An air-cooled two-stroke needs a cylinder between crankcase and head. Heights are from the crankcase joint, up positive; millimetres.

- Piston: iron, ringless, nominally 16.3, lapped to this bore. Its crown travels from -7.35 to +8.35, and its skirt ends at -23.85 at bottom centre. Throw 7.85, rod 31.5.
- Crankcase: 18.25 seat; the crank sweeps up to -25.4. Exhaust duct on one side, from -8.4 to -3.2; transfer passage opposite.
- Exhaust open 130 to 140°, transfer 110 to 125°.
- Head: 16.2 spigot, entering 2.9; it must stay at least 1 above the crown.
- Screws, 12.4 from the axis: two 4-40 pass through, at 0° and 180°, square to the ports. Four 4-40 from the head end here, at 60° to those, reaching 4.7 below the top face.
- 30 bar peak; cooled by slipstream.
- 20,000 a year.

Steel grows nearly as iron does, so the lapped fit survives heat. I turn the cylinder from free-cutting 11SMnPb30, blacken it and hone the bore last: 16.300 mm at the top and 0.01 mm wider at the foot, so the piston is tightest where pressure peaks. A 15° lead-in admits the piston.

The skirt is 18.2 mm outside, with a wall of about 0.95 mm. It is 24 mm long, which guides the piston to bottom centre and clears the crank by 1.4 mm. Both ports have their floors level with the crown at bottom centre. Heights of 4 and 3 mm give 135° and 116°.

The body is 12.5 mm high, which leaves 1.25 mm between crown and head. Grooves 1.6 mm wide make the fins. The top groove is shallow, so 2.2 mm of solid metal stays round the four short screws. With the fin below, they hold in 2.9 mm of thread, which limits their tightening.

The part in OpenSCAD (millimetres):

```openscad
// Cylinder.

$fn = 96;
eps = 0.01;

INCH = 25.4;
UNC_4 = 0.112 * INCH;
TAP_DRILL_4 = 2.25;
CLEAR_4 = 3.1;
BORE = 16.3;
THROW = 7.85;
ROD_CENTRES = 31.5;
BORE_TAPER = 0.01;
EXHAUST_PORT_H = 4;  // open for 135 degrees
TRANSFER_PORT_H = 3;  // open for 116 degrees
EXHAUST_PORT_Y = -5;  // where each port's cut ends
TRANSFER_PORT_Y = 6.2;
GASKET_T = 0.5;
DECK = 37;
SKIRT_SEAT_D = 18.25;
HEAD_SCREW_R = 12.4;
PIN_DROP = 6.5;
CYLINDER_H = 12.5;
FOOT_T = 1.8;
FOOT_D = 29.6;
FIN_D = 30.6;
FIN_TAPER_H = 8.5;
FIN_PITCH = 2.3;
GROOVE_W = 1.6;
GROOVES = 4;
TOP_GROOVE_W = 0.9;
FIN_ROOT_D = 19.5;
TOP_GROOVE_D = 29.4;  // the top groove is shallow, so that its fins hold the short screws
SKIRT_D = SKIRT_SEAT_D - 0.05;
SKIRT_L = 24;
SKIRT_CHAMFER = 0.3;
BORE_LEAD_L = 1;  // leads the piston in
BORE_LEAD_ANGLE = 15;
FOOT = DECK + GASKET_T;
PORT_Z = ROD_CENTRES - THROW + PIN_DROP - FOOT;
GROOVE_ZS = [for (k = [0:GROOVES]) FOOT_T + k * FIN_PITCH];
LONG_SCREWS = [0, 180];  // angles around the bore
SHORT_SCREWS = [60, 120, 240, 300];

function lean(depth, angle) = depth * tan(angle);

module barrel() {
    foot = (BORE + BORE_TAPER) / 2;
    rotate_extrude()
        polygon([
            [foot, BORE_LEAD_L - SKIRT_L],
            [foot + lean(BORE_LEAD_L, BORE_LEAD_ANGLE), -SKIRT_L],
            [SKIRT_D / 2 - SKIRT_CHAMFER, -SKIRT_L],
            [SKIRT_D / 2, SKIRT_CHAMFER - SKIRT_L],
            [SKIRT_D / 2, 0],
            [FOOT_D / 2, 0],
            [FIN_D / 2, FIN_TAPER_H],
            [FIN_D / 2, CYLINDER_H],
            [BORE / 2, CYLINDER_H]
        ]);
}

module groove(z, root_d, width) {
    translate([0, 0, z])
        linear_extrude(width)
            difference() {
                circle(r = FIN_D);
                circle(d = root_d);
            }
}

module port(y, high) {
    translate([-FIN_D / 2, y + (sign(y) - 1) * BORE / 2, PORT_Z])
        cube([FIN_D, BORE, high]);
}

// Holes from the top face down to z
module screw_holes(angles, d, z) {
    for (a = angles)
        rotate(a)
            translate([HEAD_SCREW_R, 0, z])
                cylinder(d = d, h = CYLINDER_H - z + eps);
}

difference() {
    barrel();

    for (k = [0:GROOVES - 1])
        groove(GROOVE_ZS[k], FIN_ROOT_D, GROOVE_W);
    groove(GROOVE_ZS[GROOVES], TOP_GROOVE_D, TOP_GROOVE_W);

    // The ports' floors are level with the crown at bottom centre
    port(EXHAUST_PORT_Y, EXHAUST_PORT_H);
    port(TRANSFER_PORT_Y, TRANSFER_PORT_H);

    // The short screws' holes end in the open grooves
    screw_holes(LONG_SCREWS, CLEAR_4, -eps);
    screw_holes(SHORT_SCREWS, UNC_4, GROOVE_ZS[GROOVES - 2] + eps);
    screw_holes(SHORT_SCREWS, TAP_DRILL_4, GROOVE_ZS[GROOVES - 3] + eps);
}
```
